Six keys on a mower's control panel must work in the rain (IPX4) and keep water off the circuit board below. Please design what lies between the fingers and the switches.

Heights are from the board's top face:
- six tactile switches, 6 × 6 mm and 5 mm high, in a row at 14 mm pitch;
- the panel's underside at 8.4 mm and its outer face at 11.4 mm;
- a 10.1 mm hole in the panel over each switch;
- a frame under the panel, 89.1 × 17.1 mm inside with 3 mm corners, centred on the row.

The board is screwed up toward the panel, so it can press on the part. The only other load is a fingertip. Gloved users should feel the keys above the panel. We build 30,000 mowers a year, with one row each.

One silicone moulding makes all six keys and the seal, so no key needs a spring or a ring of its own. The mat is 89 × 17 mm and fits the frame, which backs its edge.

Its wall stands on the board. On top runs a bead, 1.2 mm wide and 1 mm high, which the panel squeezes when the board is screwed home. Inside the bead a 1 mm membrane carries the keys and lets each one move.

The keys are 9.1 mm across at the top and about 9.5 mm at the root, so they run free in the 10.1 mm holes. With the board screwed home they stand 2 mm above the panel, where a gloved finger finds them. Below each, a 3.5 mm plunger then ends 5.2 mm above the board, 0.2 mm over its switch. The panel squeezes the mat by 1 mm, which would use up more than that gap. The tall 2 mm wall gives far more than the low bead, so the membrane sinks by about (7.4 / 2) / (8.4 / 2 + 1 / 1.2) = 0.7 mm. Keys and plungers are therefore moulded 0.7 mm higher: before the squeeze, the keys reach 2.7 mm above the level of the panel's outer face and the plungers end 5.9 mm above the board. Without this rise, each plunger would press some 0.5 mm onto a switch that travels only about 0.25 mm, so the keys would stay pressed, and they would rest on the bottomed switches, only about 1.5 mm above the panel. The first samples must still be checked for keys that stay pressed.

CAD program (build123d, mm):

```python
"""Keypad. The board's top face lies at z = 200.6."""

import math
from functools import cache
from build123d import *

WALL = 3
BOARD_THICK = 1.6
PANEL_Z = 212
KEYS = 6
KEY_PITCH = 14
KEY_D = 9.5
KEYPAD, KEYPAD_BEAD = (KEYS * KEY_PITCH + 5, 17), 1
KEYPAD_SINK = 0.7  # keys and plungers are moulded so much higher than they stand once the panel squeezes the bead
PANEL_BOARD_Z = 199


def slope(degrees):
    return math.tan(math.radians(degrees))


def plate(width, length, radius, z, at=(0, 0), grow=0):
    """A level rectangle with round corners, grown all round."""
    with BuildSketch(Plane.XY.offset(z)) as sketch:
        with Locations(at):
            RectangleRounded(width + 2 * grow, length + 2 * grow, radius + grow)
    return sketch.sketch


def peg(d, root, tip, draft=1.0, mode=Mode.ADD):
    """A drafted boss or pocket at each current location, d across at its tip."""
    radii = (d / 2 + abs(tip - root) * slope(draft), d / 2)
    with Locations((0, 0, (root + tip) / 2)):
        Cone(*(radii if tip > root else radii[::-1]), abs(tip - root), mode=mode)


def key_mat(size, keys, sink=0):
    board, top = PANEL_BOARD_Z + BOARD_THICK, PANEL_Z - WALL
    with BuildPart() as mat:
        extrude(plate(*size, 3, board), amount=top - board + KEYPAD_BEAD)
        extrude(plate(*size, 3, top, grow=-1.2), amount=KEYPAD_BEAD, mode=Mode.SUBTRACT)  # leaves the bead that seals on the panel
        extrude(plate(*size, 3, board, grow=-2), amount=top - board - 1, mode=Mode.SUBTRACT)
        with GridLocations(KEY_PITCH, 0, keys, 1):
            peg(KEY_D - 0.4, top, PANEL_Z + 2 + sink, 2)
            peg(3.5, top - 1, board + 5.2 + sink, 3)  # onto the 6 x 6 x 5 tactile switch
    return mat.part


@cache
def make_keypad():
    return key_mat(KEYPAD, KEYS, KEYPAD_SINK)


result = make_keypad()
```
